- Covers one fuse bay. The user must see the fuse, reach it with test probes, and open the cover by hand without loose parts.
- Datum: x from the bay's centre (right as seen from the front), y from the mounting face, z from mid-height.
- Bay walls 32.6 apart, 95 high.
- Bay roof and floor 2 thick, outside at z ±47.5, drawn in to z ±44.2 to ±46 at their front edges, y 114. Beside each wall both have a slot, from x ±11.9 to the wall, open to the front and reaching back to y 92.
- Ø4 pegs on both walls at y 120: at z −42 to swing on, 4.3 long; at z +42 to rest on, 1.5 long.
- Ø3 holes in both walls at y 118.8, z 0, for holding it shut.
- The fuse reaches y 121. Front limit: y 140.
- Opens 100° downward.
- When the switch is on, a bolt stands at x −15.3 to −12.4, z 34.2 to 38.9. Its rear face follows a 64 mm radius about y 55, z 0. It must hold the cover shut. When the switch is off, the bolt stands at z 29.5 to 34 and reaches y 115.5, and the cover must open past it.
- Warm air must get out. 120,000 a year.

Seeing the fuse calls for a clear material, and a live bay for a flame-retardant one: PC V0, moulded in a polished tool.

The cover is 32.2 mm wide, 0.2 mm clear of each wall. Its face is 1.8 mm thick and lies at y 125, so its inside clears the fuse by 2.2 mm. Notches 4.25 mm wide take the Ø4 pegs. The upper two drop over their short pegs. The long lower pegs run on into stirrups, whose bars pass 0.12 mm behind them and keep the open cover on. So the cover cannot be put on from the front: it goes onto one wall's pegs from the side, before the second wall.

Two catches reach 0.8 mm into the wall holes. Each sits on a side rail freed by slits, with an ear above it. Squeezing the ears bends the rails about 3.4° over 19 mm, which is 1.1 mm and frees the catch. A rib stops the rail from being bent too far.

A hasp hangs inside at the top left, its rear bar behind the bolt and sloped to face the same centre, with 0.3 mm of play. A slide forms its throat. Slots let warm air out, and 4 mm holes admit probes.

The model, in FreeCAD:

```python
"""Fuse cover.

Drawn as seen from the front: x to the right, y up from mid-height (the brief's z), z forward from the mounting face (the brief's y).
Names that end in _Y and _Z keep the brief's letters.
"""

import math
import FreeCAD as App
import Part
from FreeCAD import Vector

PITCH = 35
HALF = 47.5
DRAFT = 0.6
WEB, COVER_W, COVER_T, FRONT, CROWN, CROWN_Z = 2.4, 32.2, 1.8, 125, 2, 32
PIVOT_Y = 120
PIVOT_Z = 42
PIVOT_D = 4
SKIRT_Y = 117
LOCK_Y = 55
LOCK_R = 64
LOCK_Z = (29.5, 34)
EJECTOR_D, EJECTOR_DEEP = 9.5, 0.1
BOTH = (1, -1)
X, Y, Z = Vector(1, 0, 0), Vector(0, 1, 0), Vector(0, 0, 1)


def polygon(points):
    """A flat face with the given corners."""
    return Part.Face(Part.makePolygon(points + points[:1]))


def prism(points, x0, x1):
    """A polygon of (y, z) points, extruded from x0 to x1."""
    return polygon([Vector(x0, y, z) for y, z in points]).extrude(X * (x1 - x0))


def rounded_box(x, y, z, width, length, height, radius):
    """A box centred on x and y, with its upright edges rounded."""
    box = Part.makeBox(width, length, height, Vector(x - width / 2, y - length / 2, z))
    upright = [e for e in box.Edges if abs(e.Vertexes[0].Z - e.Vertexes[1].Z) > 0.01]
    return box.makeFillet(radius, upright)


def narrowing(depth):
    """What the mould's draft takes off each side over a depth."""
    return abs(depth) * math.tan(math.radians(DRAFT))


def block(z, x0, x1, y0, y1, depth):
    """A drafted rib, tongue or pocket."""
    up = 1 if depth > 0 else -1
    d = narrowing(depth)
    # a wedge narrows along its own y, which is then turned up or down
    x0, x1 = sorted((x0, x1))
    y0, y1 = sorted((-up * y0, -up * y1))
    wedge = Part.makeWedge(x0, 0, y0, y0 + d, x0 + d, x1, abs(depth), y1, y1 - d, x1 - d)
    wedge.Placement = App.Placement(Vector(0, 0, z), App.Rotation(X, 90 * up))
    return wedge


def lock_reach(z, r=LOCK_R):
    """Bolt and hasp meet on an arc about the lock's pivot, so that a pull on the cover cannot turn the lock."""
    return math.sqrt(r * r - z * z)


SLOT_X, WINDOW_X, STIRRUP_Y = 12.4, 13, SKIRT_Y - 1
HASP_X, HASP_Y, THROAT = (-14.35, -12.1), (123, 99.5), (LOCK_Z[1] + 0.5, LOCK_Z[1] + 5.4)
RAIL_ROOT = 19
CATCH_X = (PITCH - WEB) / 2 + 0.8


def cover_body():
    height, radius = FRONT - PIVOT_Y, 1
    d = narrowing(height)
    w, h = COVER_W / 2, HALF
    # two crossed bars, with a quarter of a cone in each corner
    across = polygon([Vector(-w, radius - h, PIVOT_Y), Vector(w, radius - h, PIVOT_Y),
                      Vector(w - d, radius - h, FRONT), Vector(d - w, radius - h, FRONT)])
    across = across.extrude(Y * (2 * (h - radius)))
    along = prism([(-h, PIVOT_Y), (h, PIVOT_Y), (h - d, FRONT), (d - h, FRONT)], radius - w, w - radius)
    corners = []
    for x, y, turn in ((1, 1, 0), (-1, 1, 90), (-1, -1, 180), (1, -1, 270)):
        base = Vector(x * (w - radius), y * (h - radius), PIVOT_Y)
        cone = Part.makeCone(radius, radius - d, height, base, Z, 90)
        corners.append(cone.rotated(base, Z, turn))
    body = across.multiFuse([along] + corners).removeSplitter()
    for s in BOTH:  # the face falls toward a finger lip at each end
        body = body.cut(prism([(s * CROWN_Z, FRONT), (s * (HALF - 2.5), FRONT - CROWN + 0.3),
                               (s * (HALF - 2.2), FRONT - 1), (s * (HALF + 1), FRONT - 1),
                               (s * (HALF + 1), FRONT)], -COVER_W, COVER_W))
    ears = [block(FRONT - 0.5, s * 10.5, s * (COVER_W / 2 - 0.1), -2, 2, 2.8) for s in BOTH]
    return body.multiFuse(ears).removeSplitter()


def cover_windows():
    """Openings in the face over the stirrups, and round the catches."""
    openings = []
    for s in BOTH:
        for x in (-WINDOW_X, WINDOW_X):
            openings.append(block(FRONT + 0.5, x - 1.55, x + 1.55, s * (PIVOT_Z - 3), s * (PIVOT_Z + 2.3),
                                  PIVOT_Y - PIVOT_D / 2 - 0.12 - FRONT - 0.5))
    for s in BOTH:  # slits free the rail that carries the catch, so that its ear can be squeezed in
        openings.append(block(FRONT + 2.5, s * (SLOT_X + 0.75), s * (COVER_W / 2 - 1.55), -3.8, 3.8, -4.4))
        openings.append(block(FRONT + 2.5, s * (SLOT_X + 1.5), s * PITCH / 2, 2.3, 3.3, SKIRT_Y - FRONT - 3))
    return openings


inner, under = COVER_W / 2 - 1.5, FRONT - COVER_T
hollow = prism([(-HALF - 1, PIVOT_Y), (-HALF - 1, under - CROWN), (-HALF, under - CROWN), (-CROWN_Z, under),
                (CROWN_Z, under), (HALF, under - CROWN), (HALF + 1, under - CROWN), (HALF + 1, PIVOT_Y)],
               -COVER_W, COVER_W)
hollow = hollow.common(block(PIVOT_Y, -inner, inner, -HALF - 2, HALF + 2, FRONT - PIVOT_Y))

marks = []  # of the ejectors
raised = hollow.translated(Vector(0, 0, EJECTOR_DEEP))
for x in (-5.3, 5.3):
    for y in (-39, 39):
        pin = Part.makeCylinder(EJECTOR_D / 2, FRONT - PIVOT_Y, Vector(x, y, PIVOT_Y))
        marks.append(pin.common(raised))

# hasp: hangs from a stirrup, in the slot of the bay's roof
foot = [(y, LOCK_Y + lock_reach(y, LOCK_R - 0.3)) for y in THROAT]
hasp = prism([(THROAT[0], FRONT), (THROAT[0], STIRRUP_Y), (THROAT[1], STIRRUP_Y), *foot[::-1],
              (THROAT[0], HASP_Y[1]), (PIVOT_Z, HASP_Y[1]), (HALF, 105), (HALF, FRONT)], -COVER_W, 0)
for y, radius in ((THROAT[0], 1), (PIVOT_Z, 3)):
    corner = [e for e in hasp.Edges
              if all(abs(v.Y - y) < 0.01 and abs(v.Z - HASP_Y[1]) < 0.01 for v in e.Vertexes)]
    hasp = hasp.makeFillet(radius, corner)
hasp = hasp.common(block(HASP_Y[0], *HASP_X, THROAT[0] - 0.5, PIVOT_Z + 4.5, HASP_Y[1] - HASP_Y[0]))

part = cover_body()
part = part.cut(hollow)
for mark in marks:
    part = part.cut(mark)

added = [hasp]
for side in BOTH:
    added.append(block(PIVOT_Y, side * inner, side * COVER_W / 2, 1.8 - HALF, HALF - 1.8, SKIRT_Y - PIVOT_Y))
    added.append(block(under + 0.2, side * 10.5, side * (SLOT_X + 0.6), -2.3, 2.3, SKIRT_Y - under - 0.2))  # stops the squeezed catch
    added.append(block(under + 0.2, side * (SLOT_X + 1.5), side * (inner + 0.5), -RAIL_ROOT - 3, -4, SKIRT_Y - under - 0.2))  # stiffens the catch's rail
    added.append(block(under + 0.2, side * 9.1, side * 10.7, -CROWN_Z - 1, CROWN_Z + 1, PIVOT_Y - under - 0.2))  # rib
    for s in BOTH:
        added.append(block(under - 0.6, side * (WINDOW_X - 0.85), side * (inner + 0.3),
                           s * (PIVOT_Z - 4.6), s * (PIVOT_Z + 4.6), SKIRT_Y - under - 0.4))
    # catch, with a ramp for closing
    catch = polygon([Vector(side * x, -0.8, z) for x, z in (
        (inner + 1, PIVOT_Y), (CATCH_X, PIVOT_Y), (CATCH_X, PIVOT_Y - 0.5), (inner + 1, SKIRT_Y + 0.2))])
    added.append(catch.extrude(Y * 1.6))
part = part.multiFuse(added).removeSplitter()

for opening in cover_windows():
    part = part.cut(opening)

# notches for the pivots
r = (PIVOT_D + 0.25) / 2
for x in (inner - 0.2, -COVER_W / 2 - 1):
    for y in (-PIVOT_Z, PIVOT_Z):
        arc = Part.Arc(Vector(x, y - r, PIVOT_Y), Vector(x, y, PIVOT_Y + r), Vector(x, y + r, PIVOT_Y)).toShape()
        sides = Part.makePolygon([Vector(x, y + r, PIVOT_Y), Vector(x, y + r, SKIRT_Y - 3),
                                  Vector(x, y - r, SKIRT_Y - 3), Vector(x, y - r, PIVOT_Y)])
        notch = Part.Face(Part.Wire([arc] + sides.Edges))
        part = part.cut(notch.extrude(X * (COVER_W / 2 + 1.2 - inner)))

# vents and holes for test probes
holes = []
for sy in BOTH:
    for sx in BOTH:
        holes.append(rounded_box(sx * SLOT_X, sy * 11.5, under - 0.1, 2.8, 17, COVER_T + 0.2, 0.8))
        for x in (SLOT_X, SLOT_X - 5):
            holes.append(rounded_box(sx * x, sy * 24.25, under - 0.1, 2.6, 5.4, COVER_T + 0.2, 0.8))
    holes.append(Part.makeCylinder(2, COVER_T + 0.2, Vector(0, sy * 23, under - 0.1)))
for hole in holes:
    part = part.cut(hole)

# polished window
part = part.cut(rounded_box(0, 0, FRONT - 0.2, 18, 32, 0.2, 2))

result = part.removeSplitter()
Part.show(result)
```
